Design the piston of a foot pump, 200,000 a year. It runs in a greased steel bore of 52.6 mm.

Datum: its front face, toward the compressed air; sizes in mm. A steel disc, 51 across, lies on that face, with eight 3 mm holes on a radius of 21.2. The rod is 8 thick; its collar, 14 across and 3 thick, supports the piston from behind at 14. An O-ring, 8 x 1.5, must seal the rod.

The bore is sealed by an O-ring, 47 x 3.5, which is also the inlet valve. On the downstroke it must seal; on the return it must let air from behind the piston through to the disc's holes. The return spring is weak, so aim for under 10 N of ring drag.

Air pushes with 1,520 N at 7 bar. The return ends on a flat cap, from which a guide bush, 15 across, stands up by 2.5. The piston must land first, not the collar.

The ring's groove decides the shape. It is 6.5 mm long, so the 3.5 mm ring can float by 3 mm. At the rear its floor is 45.9 mm across, which squeezes the ring by only 4% to keep the drag low; the seal at low pressure is to be tested. Toward the disc the floor falls away as a cone. There the ring stands 0.8 mm clear, and air passes under it into the disc's holes.

Glass-filled nylon, PA6-GF30, is moulded with this groove in one shot. The mould parts at the skirt's end, so no seam crosses the sealing flank. Walls are thin and eight ribs join hub and rim. The hub rests on the collar with about 93 mm²: 1,520 N gives 16 MPa.

The skirt is 52.1 mm across and ends 22 mm behind the face. That is 5 mm beyond the collar, so it lands before the collar can reach the bush. A recess in front takes the rod's O-ring, with a tapered mouth.

The part in CadQuery (millimetres):

```python
"""Piston. The air presses the ring against the bore and the groove's rear flank; over the cone it lets air in."""

import cadquery as cq


def revolved(corners):
    """A body of revolution about z, through corners (r, z) or (r, z, radius)."""
    points = [c[:2] for c in corners]
    profile = cq.Sketch().polygon(points + points[:1])
    for u, v, radius in [c for c in corners if c[2:]]:
        profile = profile.reset().vertices(cq.selectors.NearestToPointSelector((u, v, 0))).fillet(radius)
    return cq.Workplane("XZ").placeSketch(profile.reset()).revolve(360, (0, 0, 0), (0, 1, 0))


BARREL_D = 55
BARREL_T = 1.2
BORE = BARREL_D - 2 * BARREL_T
ROD_D = 8
PISTON_D = BORE - 0.5
PISTON_L = 22
HUB_L = 14
HUB_BORE = ROD_D + 0.2
PISTON_RIBS = 8
RING_FLOOR = 45.9
GROOVE = 6.5
GROOVE_CONE = 3.8
GLAND_D = 10.4
GLAND_L = 2.5
GLAND_MOUTH = 11.1
GLAND_LEAD = 1


def piston_room():
    """The inside of the piston, to the middle of its wall."""
    r, floor = PISTON_D / 2 - 1, RING_FLOOR / 2
    return revolved([(0, -GLAND_L), (floor - 2.5, -GLAND_L), (floor - 1.5, -GROOVE - 1), (r, -GROOVE - 1), (r, -PISTON_L), (0, -PISTON_L)])


r, floor = PISTON_D / 2, RING_FLOOR / 2
piston = (
    cq.Workplane("XY")
    .workplane(offset=-HUB_L + 0.5)
    .polarArray(15.5, 0, 360, PISTON_RIBS)
    .rect(19.5, 1.5)
    .extrude(HUB_L - 2, taper=-1)
    .intersect(piston_room())
    .union(revolved([(HUB_BORE / 2, -GLAND_L), (GLAND_D / 2, -GLAND_L), (GLAND_D / 2, -GLAND_LEAD), (GLAND_MOUTH / 2, 0), (floor - 3, 0),
                     (floor, -GROOVE_CONE), (floor, -GROOVE), (r - 0.2, -GROOVE), (r, -PISTON_L), (r - 2, -PISTON_L),
                     (r - 2.4, -GROOVE - 2.4, 0.6), (floor - 2.6, -GROOVE - 2.4), (floor - 3.2, -2.6, 1.5), (7.1, -2.6, 1), (6.9, -HUB_L), (HUB_BORE / 2 + 0.15, -HUB_L)]))
)

result = piston
```
